Behind its brushes, a hull-cleaning vehicle rolls on two rubber-covered drums. Loose weed must not wind into them, so a panel stands ahead of each drum. Millimetres: x along the drum from the gearbox's side, y aft from the line of two stay rods, z up from the vehicle's axis.

- Two M3 stay rods run along x at y 0, z -160 and z -244. They clamp the panel between the gearbox at x 0 and an end plate at x 128.5.
- Drum: 76 across, axis at y 46, z -227. It must turn freely.
- Hull surface: z -265. The panel must not touch it.
- The vehicle can push with up to 144 N against an obstacle.
- Always wet, in sea water.
- Two are needed a year.

The rods and their end faces fix the length at 128.5 mm; the section is mine. I use a 3 mm panel stiffened by three bars and five uprights, all 10 mm deep. The rods run inside the top and bottom bars, so clamping them squeezes the bars lengthwise and doesn't bend the panel.

The panel's back is flat and stands 3 mm from the tread at axle height, close enough to strip weed off it. The lowest edge stays 15 mm above the hull.

If the full 144 N meets the middle of the bottom bar alone, that is 144 x 128.5 / 4 = 4.6 N m on 12 x 10² / 6 = 200 mm³, or 23 MPa. ASA should bear it, and the uprights share the load with the other bars. The flat back also makes it an easy filament print, ribs up.

CAD program (build123d, mm):

```python
"""Scraper. A ribbed panel ahead of each drum; the stays run in the top and bottom ones of its three bars."""

from build123d import *

BOX_H = 55
STAY_ZS = (-160, -244)
END_X = 156
CLEAR = {2.5: 2.9, 3: 3.4, 4: 4.5, 5: 5.5, 6: 6.4}
HEAD_ROOM = {3: 6.4, 4: 8, 5: 9.6}
X = Vector(1, 0, 0)
UNDER = (Align.CENTER, Align.CENTER, Align.MAX)
CUT = Mode.SUBTRACT


def seat(at, out):
    """The place of a screw's head, or of a hole's mouth, on a face that looks toward out."""
    return Location(Plane(at, z_dir=out))


def sunk(seats, depth):
    return [s * Pos(0, 0, -depth) for s in seats]


def block(xs, ys, zs, mode=Mode.ADD):
    with Locations((sum(xs) / 2, sum(ys) / 2, sum(zs) / 2)):
        Box(*(abs(b - a) for a, b in (xs, ys, zs)), mode=mode)


def drill(seats, d, depth, mode=CUT):
    with Locations(*seats):
        Cylinder(d / 2, depth, align=UNDER, mode=mode)


def screw_holes(seats, m, grip, well=0):
    """Clearance holes under the heads, and wells over them."""
    drill(seats, CLEAR[m], grip)
    if well:
        drill(sunk(seats, -well), HEAD_ROOM[m], well)


length, top, low = END_X - BOX_H / 2, STAY_ZS[0], STAY_ZS[1]
with BuildPart() as panel:
    block((0, length), (2, 5), (low, top))
    for z, height in ((top, 14), (top - 20, 8), (low, 12)):
        block((0, length), (-5, 5), (z - height / 2, z + height / 2))
    for k in range(5):
        block((k * (length - 4) / 4, k * (length - 4) / 4 + 4), (-5, 5), (low, top))
    screw_holes([seat((length, 0, z), X) for z in STAY_ZS], 3, length)

result = panel.part
```
